In the wet gear train of a tracked pool cleaner, two shafts stand out from the side frame and need support at their free ends. Design that support, the same for both sides of the machine: 40,000 a year.

Measure y along the machine from its middle toward the rear, z up from the pool floor, and x outward from its centre. Three frame posts, bored for 3.9 mm thread-forming screws, end at x 161.5; on the right side, seen from the front, they stand at (y, z) = (−24, 38), (−33, 82) and (33, 82). The left frame is the same one turned half round, so its low post is at y = 24. The gears fill x 151 to 161.
- Pinion: a turning 12 mm acetal spigot at (0, 58.5), out to x 169.
- Idler: a fixed 8 mm steel pin at (0, 100.5), out to x 171, loose enough to creep outward.

On the right side a swinging foot replaces the gears on the same pin, and needs a flat face beside it.

With the drive jammed the pinion pushes with 225 N and the idler with 420 N, each shared about equally with the frame. Free room: x to 200, y ±42, z 15 to 115. Chlorinated water.

A flat plate across the three posts reaches both shafts and gives the foot its guide. It is 3 mm thick and tapers upward, from 80 mm wide at the upper posts to a flat of 16 mm at its top, between rounded corners.

Three millimetres alone would be a short bearing, so a boss stands out round each shaft. The spigot runs in 8 mm of length: 113 N over 12 × 7.5 mm is 1.3 MPa. The pin's socket is 9.7 mm deep, and half the idler's load gives under 3 MPa. That socket is closed at its end, which keeps the pin from creeping out. A rib joins the two bosses.

Glass-filled polypropylene holds its size in water, and acetal runs on it without grease. Everything rises from one flat face, so the injection mould needs no slides. Turned half round, the plate fits the other side, so one mould serves both.

The part in FreeCAD (millimetres):

```python
"""Gear plate. Carries the outer ends of pinion and idler pin; on the right it guides the pivot foot."""

import math

import FreeCAD as App
import Part
from FreeCAD import Vector

WALL = 3.0
DRAFT, FINE_DRAFT = 1.0, 0.6  # bosses and rib; bores
CLEAR_D = 4.4
TRACK_PITCH = 11.25
BASE_TEETH = 28
SLOPE_TEETH = 17
AXLE_Y, AXLE_Z = BASE_TEETH * TRACK_PITCH / 2, 48.0
SLOPE = math.acos(BASE_TEETH / 2 / SLOPE_TEETH)
UPPER_Z = AXLE_Z + AXLE_Y * math.tan(SLOPE)
FRAME_X = 147.0
MODULE = 2.0
PINION_TEETH = 18
IDLER_TEETH = 24
GEAR_TEETH = 32
IDLER_Z = UPPER_Z - MODULE * (GEAR_TEETH + IDLER_TEETH) / 2
PINION_Z = IDLER_Z - MODULE * (IDLER_TEETH + PINION_TEETH) / 2
PLATE_X, PLATE_SCREWS = 161.5, [(-24, 38), (-33, 82), (33, 82)]
SPIGOT_D = 12.0
IDLER_PIN = (8.0, 24.0)


def slope(degrees):
    return math.tan(math.radians(degrees))


def mirrored(half):
    """A whole outline from its right half."""
    return [*half, *((-y, z) for y, z in reversed(half))]


def rectangle(y0, y1, z0, z1, inset=0.0):
    return [(y0 + inset, z0 + inset), (y1 - inset, z0 + inset), (y1 - inset, z1 - inset), (y0 + inset, z1 - inset)]


def outline(corners, x):
    """The closed wire through (y, z) corners at x."""
    points = [Vector(x, y, z) for y, z in corners]
    return Part.makePolygon(points + points[:1])


def rod(d, start, end, draft=0.0, at=(0, 0)):
    """A cylinder along x, d across at start, that narrows toward end by draft."""
    length = end - start
    base, axis = Vector(start, *at), Vector(1, 0, 0)
    if draft:
        return Part.makeCone(d / 2, d / 2 - length * slope(draft), length, base, axis)
    return Part.makeCylinder(d / 2, length, base, axis)


face = PLATE_X + WALL

plate = Part.Face(outline(mirrored([(28, 31), (41, 84), (12, 112)]), PLATE_X)).extrude(Vector(WALL, 0, 0))
corners = [e for e in plate.Edges if e.BoundBox.XLength > WALL / 2 and e.CenterOfMass.z < 100]
plate = plate.makeFillet(8, corners)
corners = [e for e in plate.Edges if e.BoundBox.XLength > WALL / 2 and e.CenterOfMass.z > 100]
plate = plate.makeFillet(10, corners)

pinion_boss = rod(SPIGOT_D + 5.5, face, face + 5, DRAFT, (0, PINION_Z))
idler_boss = rod(IDLER_PIN[0] + 5.5, face, FRAME_X + IDLER_PIN[1] + 2.6, DRAFT, (0, IDLER_Z))
rib_size = (-1.1, 1.1, PINION_Z + 7, IDLER_Z - 5)
rib = Part.makeLoft([
    outline(rectangle(*rib_size), face),
    outline(rectangle(*rib_size, inset=4.5 * slope(DRAFT)), face + 4.5),
], True, True)
plate = plate.multiFuse([pinion_boss, idler_boss, rib]).removeSplitter()

holes = [
    rod(SPIGOT_D + 0.2, PLATE_X, face + 5, FINE_DRAFT, (0, PINION_Z)),
    rod(IDLER_PIN[0] + 0.4, PLATE_X, FRAME_X + IDLER_PIN[1] + 0.2, FINE_DRAFT, (0, IDLER_Z)),
]
holes += [rod(CLEAR_D, PLATE_X, face, at=at) for at in PLATE_SCREWS]
for hole in holes:
    plate = plate.cut(hole)

result = plate
Part.show(result)
```
